On the outside of a robot's arm is a wide opening through which the shoulder's screws are tightened. It needs a cover that still lets the cables in.

- The opening is 216 mm in diameter, in a machined face 256 mm across, with six M5 threads on a 234 mm circle.
- Six cables and hoses enter along the centre, in a bundle about 40 mm across.
- The arm turns through 225° round that bundle, which must not chafe.
- A fixed cable duct ends 16 mm outside the face. Nothing on the cover may touch it.
- Hands and tools may knock it; no other load. Indoors.
- 40 a year. It comes off for service.

Everything here is round, so I turn the cover from 6061, from both sides, and drill its six 5.5 mm holes in a jig.

A step 3 mm deep and 215.8 mm across drops into the opening and centres the cover, so the screws only hold it down. The rim is 252 mm across, just inside the arm's face, and 5 mm thick. Inside the screw circle the cover rises on a slope to 9 mm. That leaves 7 mm to the fixed duct.

The cable hole is 84 mm. Round a 40 mm bundle it leaves about 22 mm on every side, so the cables can twist and wander as the arm turns. Both of its edges are chamfered by 1 mm, in case a cable does lean on them.

The part in build123d (millimetres):

```python
"""Shoulder cover."""

import math
from types import SimpleNamespace as Sizes
from build123d import *

J2_SEAT = 132
SHOULDER_HUB = Sizes(z=0, seat=J2_SEAT, floor=166, face=248, boss=140, rim=128, mouth=216, circle=234, hole=84, eye=110)
THREAD = {3: (0.5, 3.4, 6.5), 4: (0.7, 4.5, 8), 5: (0.8, 5.5, 10), 6: (1, 6.6, 11), 8: (1.25, 9, 15), 10: (1.5, 11, 18), 12: (1.75, 13.5, 20), 16: (2, 17.5, 26), 20: (2.5, 22, 33)}
CUT = Mode.SUBTRACT


def polar(r, angle):
    return r * math.cos(math.radians(angle)), r * math.sin(math.radians(angle))


def circle(d, count, start=0.0):
    return [Pos(*polar(d / 2, start + 360 * k / count)) for k in range(count)]


def on(place, pattern):
    return [place * p for p in pattern]


def rod(d, z0, z1, place=Pos()):
    return place * Solid.make_cylinder(d / 2, abs(z1 - z0), Plane((0, 0, min(z0, z1))))


def profile(corners):
    return Face(Wire.make_polygon([(r, 0, z) for r, z in corners]))


def drill(places, d, depth, over=0):
    add([rod(d, over, -depth, p) for p in places], mode=CUT)


COVER_RIM = 5


def hub_cover_section(hub):
    r, crown = hub.rim - 2, hub.circle / 2 - 8
    bore = [(hub.hole / 2, COVER_RIM + 3), (hub.hole / 2, -2), (hub.hole / 2 + 1, -3)] if hub.hole else [(0, COVER_RIM + 4), (0, -3)]
    return [(hub.mouth / 2 - 0.6, -3), (hub.mouth / 2 - 0.1, -2.5), (hub.mouth / 2 - 0.1, 0), (r - 0.5, 0), (r, 0.5), (r, COVER_RIM - 1), (r - 1, COVER_RIM), (crown, COVER_RIM),
            (crown - 12, COVER_RIM + 4), *([(hub.hole / 2 + 1, COVER_RIM + 4)] if hub.hole else []), *bore]


hub = SHOULDER_HUB

with BuildPart() as cover:
    revolve(profile(hub_cover_section(hub)), Axis.Z)
    drill(on(Pos(0, 0, COVER_RIM), circle(hub.circle, 6)), THREAD[5][1], COVER_RIM)

result = cover.part
```
